- What it does: lets a robot finger swing ±15° sideways while its knuckle bends 80° forward and 11° back.
- Origin: on the knuckle axis, x across the finger, y out of the palm, z toward the fingertip.
- Behind it stands a post 6 mm long with its front face at y −6.85. A bush in it, 6 bore × 5 long, gives the swing axis along y.
- The finger's fork straddles this part and is 12.2 wide inside. Two fixed 3 mm pins on the knuckle axis reach 2.7 into it, one from each side.
- A second drive passes up the middle: two crank plates, 5.9 wide together, on a 6 mm long pin near the knuckle axis. The rod between them has an eye 1.5 thick that sweeps back to y −5.4. The drives lean the knuckle back only with the finger's middle joint straight, and the eye then stays in front of that.
- Load: up to 325 N on the knuckle axis, toward the wrist.
- Play at the fingertip must stay small.
- 1,000 a year.

Play at the knuckle is magnified at the fingertip, so I want close running fits that need no coating. That points to stainless steel 420, milled, with 0.02 mm of play on pins and journal.

The shape is a U with a journal behind. It is 12.0 mm wide, 0.1 mm a side inside the fork. A 6.4 mm gap lets the crank plates and their pin through and leaves cheeks of 2.8 mm, just enough for the pins. The floor of the U is 1.8 mm thick; a 4 mm wide groove takes it down to y −5.8 and keeps the rod's eye 0.4 mm clear.

The journal is 5.98 mm, with an M3 thread for the screw that holds the yoke in its post. At its root, 325 N × 6.8 mm on the hollow section of 19.7 mm³ gives 112 MPa. A 9 mm disc in front of it widens the face that leans on the post.

Behind the pins the top is cut to z 2.5, to let the finger lean back.

CAD program (build123d, mm):

```python
"""Knuckle yoke."""

from build123d import *

EYE_RUN = 0.02
KNUCKLE_PIN = 3
YOKE_HALF, YOKE_GAP, YOKE_BACK, YOKE_FRONT, YOKE_R = 6, 3.2, -6.8, -5, 3.4
YOKE_TOP = 2.5  # behind the pins: it lets the finger lean back 11 degrees
YOKE_GROOVE = (2, -5.8)  # in the yoke's floor, for the eye of the crank's rod: half width, y
SPREAD_BUSH = (6, 7, 5)
POST_L, POST_FLOAT = 6, 0.05  # the post is longer than its bush, whose length strays by 0.25, and the yoke floats this much at each of its faces
POST_BACK = YOKE_BACK - POST_FLOAT - POST_L
ADD = Mode.ADD
CUT = Mode.SUBTRACT


def across(axis, at):
    """The sketch plane square to an axis."""
    return {"x": Plane.YZ.offset(at), "y": Plane.XZ.offset(-at), "z": Plane.XY.offset(at)}[axis]


def along(axis, sketch, start, end, mode=ADD):
    """Extrudes a flat sketch between two stations of an axis."""
    way = {"x": (1, 0, 0), "y": (0, 1, 0), "z": (0, 0, 1)}[axis]
    extrude(across(axis, start) * sketch, amount=end - start, dir=way, mode=mode)


def outline(points):
    """A polygon; a corner with a third number is rounded to that radius."""
    with BuildSketch(mode=Mode.PRIVATE) as shape:
        flat = [p[:2] for p in points]
        area = sum(a[0] * b[1] - a[1] * b[0] for a, b in zip(flat, flat[1:] + flat[:1]))
        Polygon(*(flat if area > 0 else flat[::-1]), align=None)
        for p in points:
            if len(p) > 2:
                fillet(shape.vertices().sort_by_distance((p[0], p[1], 0))[0], p[2])
    return shape.sketch


def window(u0, u1, v0, v1, r=0):
    return outline([(u, v, r) if r else (u, v) for u, v in ((u0, v0), (u1, v0), (u1, v1), (u0, v1))])


def discs(*circles):
    """Circles (u, v, diameter)."""
    with BuildSketch(mode=Mode.PRIVATE) as shape:
        for u, v, d in circles:
            with Locations((u, v)):
                Circle(d / 2)
    return shape.sketch


def slab(x0, x1, y0, y1, z0, z1, mode=ADD):
    with Locations(((x0 + x1) / 2, (y0 + y1) / 2, (z0 + z1) / 2)):
        Box(abs(x1 - x0), abs(y1 - y0), abs(z1 - z0), mode=mode)


def holes(axis, places, d, start, end):
    along(axis, discs(*[(u, v, d) for u, v in places]), start, end, CUT)


with BuildPart() as part:
    along("x", discs((0, 0, 2 * YOKE_R)) + window(YOKE_BACK, 0, -YOKE_R, YOKE_TOP), -YOKE_HALF, YOKE_HALF)
    along("y", discs((0, 0, 9)), YOKE_BACK, YOKE_FRONT)
    slab(-YOKE_GAP, YOKE_GAP, YOKE_FRONT, 5, -5, 5, CUT)
    slab(-YOKE_GROOVE[0], YOKE_GROOVE[0], YOKE_GROOVE[1], 0, -5, 5, CUT)
    along("y", discs((0, 0, SPREAD_BUSH[0] - EYE_RUN)), POST_BACK - POST_FLOAT, YOKE_BACK)
    holes("y", [(0, 0)], 3, POST_BACK - 1, 0)
    holes("x", [(0, 0)], KNUCKLE_PIN + EYE_RUN, -7, 7)

result = part.part
```
